When the legs brake hard, four resistors in the controller take up to 750 W for a moment. Give them something to heat, and a path into the aluminium hip plate below. Twenty a year.

Datum is the centre of the controller case, on the hip plate's face. The resistors are 15.8 x 20.7 x 5 mm with insulated backs, lying lengthwise across the case. Their centres are x ±15.75, y -19 and -2.4. Each is held by one M3 x 10 screw with a 0.5 mm washer, at x ±20.75 on the same rows. Thermal paste goes under the resistors and on the hip plate.

The hip plate ends at y -12 and offers one M3 thread at (0, -33). The case's floor is 3 mm thick and can be opened to suit. Two M4 screws at (±15, -34) hold it to the hip plate; their heads are 7.6 mm across and must stay clear. A circuit board lies 15 mm above the hip plate; the screw heads are 1.65 mm high.

The plate must soak up a burst and then pass it on, so its lower part lies directly on the hip plate, through the case's floor, and draws down the heat of the upper two resistors, which lie beyond the hip plate's edge. Aluminium 5052-H32 conducts well and can be laser-cut to outline, then drilled and tapped.

The main area is 54 x 35 mm, which carries all four resistors with about 1 mm round them. A tab 16 mm wide runs on to y -39 for the fixing screw, in a 3.4 mm hole clear of the resistors.

It is 5 mm thick. That puts the resistors above the 3 mm floor and takes the 4.5 mm of screw left below each one. The heads end near 12.2 mm, under the board at 15 mm.

The volume is about 10.1 cm³, or 27 g, which stores 24 J/K. A full second at 750 W would warm it by 31 K even if nothing reached the hip plate.

CAD program (build123d, mm):

```python
"""Heat plate. Takes up a stop's heat from the four brake resistors and passes it on to the hip plate"""

from build123d import *

CLEAR = {3: 3.4, 4: 4.5, 5: 5.5, 6: 6.6, 8: 9}
RESISTOR_SCREW = (0, -5)
RESISTOR_X, RESISTOR_ROWS = 15.75, (-19, -2.4)
HEAT_PLATE, HEAT_TAB, HEAT_T, HEAT_SCREW = (27, -28, 7), (8, -39), 5, (0, -33)  # half widths and ends


def outline(points):
    """A face through points (x, y) or (x, y, corner radius)."""
    if sum(a[0] * b[1] - b[0] * a[1] for a, b in zip(points, [*points[1:], points[0]])) < 0:
        points = points[::-1]
    with BuildSketch() as face:
        Polygon(*[p[:2] for p in points], align=None)
        for x, y, r in (p for p in points if len(p) == 3):
            fillet(face.vertices().sort_by_distance((x, y, 0))[0], r)
    return face.sketch


def both_sides(half):
    return [*half, *[(-p[0], *p[1:]) for p in half[::-1]]]


def raise_face(face, z0, z1, mode=Mode.ADD, plane=Plane.XY):
    extrude(plane.offset(z0) * face, z1 - z0, dir=plane.z_dir, mode=mode)


def flat_piece(blank, t):
    with BuildPart() as piece:
        raise_face(blank, 0, t)
    return piece.part


def pierced(face, *holes):
    """The face less round holes, each entry (diameter, points)."""
    with BuildSketch() as blank:
        add(face)
        for d, points in holes:
            with Locations(*points):
                Circle(d / 2, mode=Mode.SUBTRACT)
    return blank.sketch


RESISTORS = [Pos(k * RESISTOR_X, y) * Rot(0, 0, 90 * k) for y in RESISTOR_ROWS for k in (-1, 1)]  # their legs meet in the middle


def heat_plate_outline(gap=0):
    (half, low, high), (tab, foot) = HEAT_PLATE, HEAT_TAB
    return outline(both_sides([(tab + gap, foot - gap, 2), (tab + gap, low - gap, 2), (half + gap, low - gap, 2), (half + gap, high + gap, 2)]))


taps = [tuple((place * Pos(*RESISTOR_SCREW)).position)[:2] for place in RESISTORS]

result = flat_piece(pierced(heat_plate_outline(), (3, taps), (CLEAR[3], [HEAT_SCREW])), HEAT_T)
```
